The fixed core of a flooded 28 mm outer-rotor motor carries stator, bearings and wiring board, and takes 23.5 N of thrust either way and 0.27 N m. Stations run forward from its rear face, where four M3 screws at 45 degrees on an 18 mm circle enter 3.5 mm; a 10.5 mm collar turns inside to 1.2. Two 4 × 9 × 4 mm bearings sit at 1.7 and 27. The stator core, bore 11 mm with a flat 5.25 mm off axis, starts at 10.4; its coil ends reach back to 8.5. The rotor's 28 mm rim starts at 10.1, and its hub turns ahead of 31. A 22.4 mm board, 0.8 mm thick, seats at 7.2 on three 3 mm radius ears, on a 19.8 mm circle at 70, 180 and 290 degrees. Three 2.2 mm leads, 2.5 mm apart, leave behind it at 0 degrees. A bead of non-sagging epoxy, laid round the leads and cured, shuts their way out. Liquid resin then buries the board. Yearly need: 1,500.

Thrust reaches this piece through the bearings' outer rings, so base and tube are turned from one bar of 6061-T6, with no joint between them. The tube's bore narrows to 7.6 mm between the two 8.99 mm seats, which leaves a shoulder for each direction of thrust.

Outside, the tube is 10.96 mm, a sliding fit in the core, with a flat at 5.2 mm that clocks it. A 12 mm boss stops the core at 10.4.

A 24.6 mm cup, open to the front with its floor at 6, holds board and resin. The M3 holes end at 5.1, so 0.9 mm of metal keeps resin in and water out. Three milled seats of 3.1 mm radius locate the ears. The leads drop into an 8.4 mm notch, open to the rim, so they need no threading through a hole. Its floor, at 4.8, lies below the cup's, so the epoxy bead must dam it before the resin is poured. The rim ends at 9.8, 0.3 mm short of the rotor. The whole is anodised.

The part in CadQuery (millimetres):

```python
"""Motor base."""

from math import cos, radians, sin
import cadquery as cq

MOTOR_D = 28
MOTOR_CHAMFER = 2
EDGE, LEAD_IN = 0.2, 0.3
M3 = 3
M3_PITCH = 0.5
MOUNT_PCD = 18
BASE_L = 9.8
BASE_FLOOR, BASE_CUP_D, BOSS_D = 6, 24.6, 12  # the cup for board and resin, round the boss that the stator stops on
MOUNT_THREAD_L, MOUNT_HOLE_L = 4.3, 5.1  # blind, so that neither resin nor water passes
NOTCH_W, NOTCH_FLOOR, NOTCH_START, NOTCH_CORNER = 8.4, 4.8, 6.5, 3.2  # the leads drop into it from the rim
SEAT_R, SEAT_PCD, SEAT_ANGLES = 3.1, 19.8, (70, 180, 290)  # for the board's ears, uneven so that it goes in one way only
BEARING_D = 9
BEARING_W = 4
REAR_BEARING_AT, FRONT_BEARING_AT = 1.7, 27
TUBE_END_AT, TUBE_D, TUBE_FLAT_R = FRONT_BEARING_AT + BEARING_W, 10.96, 5.2  # the flat clocks the stator
TUBE_MOUTH_D, TUBE_SEAT_D, TUBE_BORE = 11, BEARING_D - 0.01, 7.6
STACK_AT = 10.4
BOARD_AT = 7.2


def polar(radius, angle):
    return radius * cos(radians(angle)), radius * sin(radians(angle))


def turned(profile):
    """Revolves a half section, given as (radius, z), about z."""
    return cq.Workplane("XZ").polyline(profile).close().revolve(360, (0, 0), (0, 1))


BASE_OUTSIDE = [(MOTOR_D / 2 - MOTOR_CHAMFER, 0), (MOTOR_D / 2, MOTOR_CHAMFER), (MOTOR_D / 2, BASE_L - EDGE), (MOTOR_D / 2 - EDGE, BASE_L), (BOSS_D / 2, BASE_L),
                (BOSS_D / 2, STACK_AT), (TUBE_D / 2, STACK_AT), (TUBE_D / 2, TUBE_END_AT - 2 * LEAD_IN), (TUBE_D / 2 - LEAD_IN, TUBE_END_AT)]
BASE_INSIDE = [(d / 2, at) for d, at in [
    (TUBE_SEAT_D + 2 * LEAD_IN, TUBE_END_AT), (TUBE_SEAT_D, TUBE_END_AT - LEAD_IN), (TUBE_SEAT_D, FRONT_BEARING_AT), (TUBE_BORE, FRONT_BEARING_AT),
    (TUBE_BORE, REAR_BEARING_AT + BEARING_W), (TUBE_SEAT_D, REAR_BEARING_AT + BEARING_W), (TUBE_SEAT_D, REAR_BEARING_AT + LEAD_IN),
    (TUBE_SEAT_D + 2 * LEAD_IN, REAR_BEARING_AT), (TUBE_MOUTH_D, REAR_BEARING_AT), (TUBE_MOUTH_D, LEAD_IN), (TUBE_MOUTH_D + 2 * LEAD_IN, 0)]]


def base_hollow():
    """The cup, the seats of the board's ears and the notch for the leads."""
    cup = (
        cq.Workplane("XY").workplane(offset=BASE_FLOOR)
        .circle(BASE_CUP_D / 2)
        .circle(BOSS_D / 2)
        .extrude(BASE_L - BASE_FLOOR)
    )
    seats = (
        cq.Workplane("XY").workplane(offset=BOARD_AT)
        .pushPoints([polar(SEAT_PCD / 2, angle) for angle in SEAT_ANGLES])
        .circle(SEAT_R)
        .extrude(BASE_L - BOARD_AT)
    )
    notch = (
        cq.Workplane("XY")
        .box(MOTOR_D, NOTCH_W, BASE_L - NOTCH_FLOOR, centered=(False, True, False))
        .edges("|Z").fillet(NOTCH_CORNER)
        .translate((NOTCH_START, 0, NOTCH_FLOOR))
    )
    return cup.union(seats).union(notch)


tube_flat = (
    cq.Workplane("XY")
    .box(TUBE_D, TUBE_D, TUBE_END_AT, centered=(False, True, False))
    .translate((TUBE_FLAT_R, 0, STACK_AT))
)

base = (
    turned(BASE_OUTSIDE + BASE_INSIDE)
    .cut(base_hollow())
    .cut(tube_flat)
    .faces("<Z").workplane(origin=(0, 0, 0))
    .polarArray(MOUNT_PCD / 2, 45, 360, 4)
    .cboreHole(M3 - M3_PITCH, M3, MOUNT_THREAD_L, MOUNT_HOLE_L)
)

result = base
```
